The spray arm of a mobile robot turns about an upright shaft. Design that shaft. All heights are measured down from the underside of the arm's base plate.

- Base plate: clearance holes for M6 at the centre and at four points on a 42 mm circle.
- Deck: from 8 to 9.5 mm down, with a 58 mm hole. A rubber V-ring for a 54 mm shaft seals on its top.
- Two 6005 bearings (25 x 47 x 12 mm), at 19.5 to 31.5 and 60.5 to 72.5 mm.
- Belt pulley: bore 15 mm with a keyway for a 5 x 5 x 20 mm key, at 77 to 105 mm. Its own M6 set screw, 81 mm down and a quarter turn from the key, grips the shaft and keeps the pulley from sliding off.
- Angle sensor: its face is 107.5 mm down, and it reads a 6 x 3 mm magnet on the axis, 1.5 mm away.
- Loads: 120 N of weight, 35 N m of overturning moment, 18 N m of torque when the drive slips.
- The arm must not lift out. Disinfectant is sprayed on the deck.
- 20 a year.

The bearings, pulley and seal give the diameters; the task is to join them in one piece that runs true. It is turned from stainless 303, with both bearing seats cut in one chucking.

At the top a flange 54 mm across and 12 mm thick carries the V-ring and passes the deck's hole with 2 mm to spare all round. It has four M6 threads on the 42 mm circle and one in the centre. Below it a 31 mm shoulder rests on the upper bearing's inner ring and takes the weight.

The 25 mm journal runs through both bearings. Its bending stress is 35 N m / 1,534 mm³ = 23 MPa. A circlip groove directly under the lower bearing keeps the arm from lifting out.

The end steps down to 14.98 mm for the pulley, with a keyseat 20 mm long and 3 mm deep. A pocket 2 mm deep centres the magnet, which stands 1 mm proud.

The model, in build123d:

```python
"""Spindle. z = 0 is the underside of the arm's base plate (the turret), and z points up.

SLEW_PLATE_Z, PULLEY_TOP and TURRET_Z are heights above the floor.
"""

import math
from build123d import *

KEY = (5, 20)  # DIN 6885 A 5 x 5 x 20
KEY_DEPTH = 3
SLEW_PLATE_Z = 404.5  # underside
SLEW_PLATE_T = 4
MAGNET = (6, 3, 2, 1.5)  # diameter, height, sunk in the spindle, gap to the angle sensor
HOUSING = (60, 53, 90, 8)  # body, length, flange, flange thickness
BEARING_6005 = (25, 47, 12, 32)  # bore, outside, width, over the inner ring
SPINDLE_FLANGE = (54, 12)
SPINDLE_END = (15, 28)  # the pulley's seat
PULLEY_TOP = 351
TURRET_Z = 428
TURRET_PCD = 42
SLEW_PLATE_TOP = SLEW_PLATE_Z + SLEW_PLATE_T
FIT = 0.02  # play of a shaft in a reamed bore
PRESS = 0.01  # interference at a ball bearing's seat, k5 and N7; shoulders and circlips locate the rings
PITCH = {3: 0.5, 4: 0.7, 5: 0.8, 6: 1, 8: 1.25}
UP, DOWN = (0, 0, 1), (0, 0, -1)
HANGING = (Align.CENTER, Align.CENTER, Align.MAX)
CUT = Mode.SUBTRACT


def at(x, y, z, way=UP, x_dir=None):
    """A place whose z axis points along way."""
    return Location(Plane((x, y, z), x_dir=x_dir or ((0, 1, 0) if abs(way[0]) == 1 else (1, 0, 0)), z_dir=way))


def ring(d, count, start=0):
    """Points on a bolt circle."""
    return [polar(d / 2, start + k * 360 / count) for k in range(count)]


def polar(r, angle):
    return r * math.cos(math.radians(angle)), r * math.sin(math.radians(angle))


def bore(d, depth, *places):
    """Holes into the open part, down each place's z axis."""
    with Locations(*places):
        Cylinder(d / 2, depth, align=HANGING, mode=CUT)


def tapped(d, depth, *places):
    """Blind threads, drilled three pitches deeper."""
    bore(d, depth, *places)
    bore(d - PITCH[d], depth + 3 * PITCH[d], *places)


def half_section(*points):
    """The (radius, z) outline that a round piece is revolved from."""
    with BuildSketch(Plane.XZ) as section:
        Polygon(*points, align=None)
    return section.sketch


def keyseat(d, z):
    """The outline of a keyseat along z, on the +x side of a shaft of diameter d."""
    with BuildSketch(Plane.YZ.offset(d / 2 - KEY_DEPTH)) as seat:
        with Locations((0, z)):
            SlotOverall(KEY[1], KEY[0], rotation=90)
    return seat.sketch


HOUSING_BOTTOM = SLEW_PLATE_TOP - HOUSING[1]
SPINDLE_KEY_Z = PULLEY_TOP - SPINDLE_END[1] / 2

flange, t = SPINDLE_FLANGE[0] / 2, SPINDLE_FLANGE[1]
journal, end, groove = (BEARING_6005[0] + PRESS) / 2, (SPINDLE_END[0] - FIT) / 2, 11.95  # DIN 471, 25
top, clip, seat = SLEW_PLATE_TOP - TURRET_Z, HOUSING_BOTTOM - TURRET_Z, PULLEY_TOP - TURRET_Z
tip = seat - SPINDLE_END[1]
with BuildPart() as spindle:
    revolve(half_section((0, 0), (0, tip), (end - 0.5, tip), (end, tip + 0.5), (end, seat), (journal - 0.5, seat), (journal, seat + 0.5), (journal, clip - 1.3), (groove, clip - 1.3), (groove, clip), (journal, clip),
                         (journal, top), (15.5, top), (15.5, -t), (flange, -t), (flange, -0.5), (flange - 0.5, 0)))
    extrude(keyseat(SPINDLE_END[0], SPINDLE_KEY_Z - TURRET_Z), KEY_DEPTH, mode=CUT)
    bore(6, t, *[at(x, y, 0) for x, y in ring(TURRET_PCD, 4)])
    tapped(6, t, at(0, 0, 0))
    bore(MAGNET[0] + 0.1, MAGNET[2], at(0, 0, tip, DOWN))

result = spindle.part
```
